- The pin of a small crank in a toy. A link swings on it about 31 times a minute.
- Datum: the floor of its seat, a blind bore of 1.95 mm in a plastic boss that ends at 5.8 mm. The factory presses it in, and it must never come out in a child's hands.
- Above the boss come a soft collar from 5.8 to 9.3 mm, the link with a 2.25 mm hole from 9.5 to 11.5 mm, and a second collar up to 15.2 mm. The collars have 1.7 mm bores and are pushed on by hand.
- Load: up to 28 N across the pin, at the link's middle.
- Room: up to 35 mm from the floor.
- Ends must not scratch; indoor air.
- Quantity: 100,000 a year.

Only the seat holds this pin, so bending at the boss's mouth decides its strength. The link's middle is 4.7 mm above it: 28 N x 4.7 mm = 132 N mm, and on a 2 mm pin (0.785 mm³) that is 168 MPa. C45 steel carries this with ease, and 2 mm runs in the link's hole with 0.25 mm of play.

A plain pin could work loose in plastic, so I knurl the length inside the boss to 2.15 mm, which bites into the 1.95 mm bore. The rest stays smooth for link and collars.

Both ends have a 0.3 mm chamfer. It leads the pin into its seat and the collars onto the pin, and tumbling takes off the burrs. Nickel keeps it from rusting. The pin is 27 mm long and stands 11.8 mm beyond the outer collar.

The model, in CadQuery:

```python
"""Crank pin, centred on the origin: the end on the seat's floor is at z = -13.5. Its knurl in the boss, 2.15 across, is drawn plain."""

import cadquery as cq

SHAFT_D = 2
LEAD_IN = 0.3
CRANK_PIN_L = 27
length = CRANK_PIN_L

result = (
    cq.Workplane("XY")
    .cylinder(length, SHAFT_D / 2)
    .edges("%CIRCLE")
    .chamfer(LEAD_IN)
)
```
